A slicing head hangs at the end of an arm, and this short beam connects the two. It spans 105 mm between two parallel faces: the arm's cheek, taken as datum, and the end plate of the head's cradle. Both offer a flat area 50 mm square, in line with each other, for a permanent joint. The head weighs about 6 kg, centred 159 mm from the cheek. If it jams, the feed pushes it sideways to the beam with up to 1800 N at that same distance, 61 mm above the beam's axis. A splash guard is fixed to the middle of the underside with one ST4.2 sheet screw, 27 mm from the cheek. Fat and washing water reach it every day. 200 a year.

The jam decides this part. It bends the beam with 1800 x 159 = 286 N m and twists it with 1800 x 61 = 110 N m, while the head's weight adds only 9 N m.

Twist calls for a closed section. A 50 x 50 x 2 square tube in stainless 304 fills the square that both faces offer. Its section modulus is about 5800 mm³, so bending stress is near 51 MPa, and twist adds about 12 MPa of shear. Together they stay far below the 210 MPa or so at which 304 yields. An open channel cut from the same tube would be hundreds of times softer in twist, and the knife would move with it.

The tube is sawn square to 105 mm and welded all round to both faces, which also keeps water out of its ends. One 3.3 mm hole in the underside, 27 mm from the cheek, is the pilot for the guard's screw. The 2 mm wall holds that thread without a nut.

The model, in FreeCAD:

```python
"""Left beam. It lies along Z with its underside toward -Y; the cheek's face is at z = -159, and the head's centre at z = 0."""

import FreeCAD as App
import Part
from FreeCAD import Vector

BACK = Vector(0, 1, 0)
WALL = 2
PLATE = 3
TAPPER_PILOT = 3.3
CHEEK_X = (-165, -159)
BEAM_Y, BEAM_Z = (-478, -428), (1202, 1252)
TROUGH_X = 51
SHIELD_SCREW = (-132, -453)


def size(span):
    return abs(span[1] - span[0])


def rounded_bar(width, height, radius, span):
    """Solid bar along Z with its four long edges rounded."""
    bar = Part.makeBox(width, height, size(span), Vector(-width / 2, -height / 2, span[0]))
    middle = (span[0] + span[1]) / 2
    long_edges = [e for e in bar.Edges if abs(e.CenterOfMass.z - middle) < 1e-3]
    return bar.makeFillet(radius, long_edges)


def tube(width, height, wall, span):
    """Rectangular hollow section along Z."""
    radius = 1.5 * wall
    outside = rounded_bar(width, height, radius, span)
    inside = rounded_bar(width - 2 * wall, height - 2 * wall, radius - wall, span)
    return outside.cut(inside)


beam = tube(size(BEAM_Y), size(BEAM_Z), WALL, (CHEEK_X[1], -TROUGH_X - PLATE))
hole = Part.makeCylinder(TAPPER_PILOT / 2, WALL, Vector(0, -size(BEAM_Z) / 2, SHIELD_SCREW[0]), BACK)

result = beam.cut(hole)
Part.show(result)
```
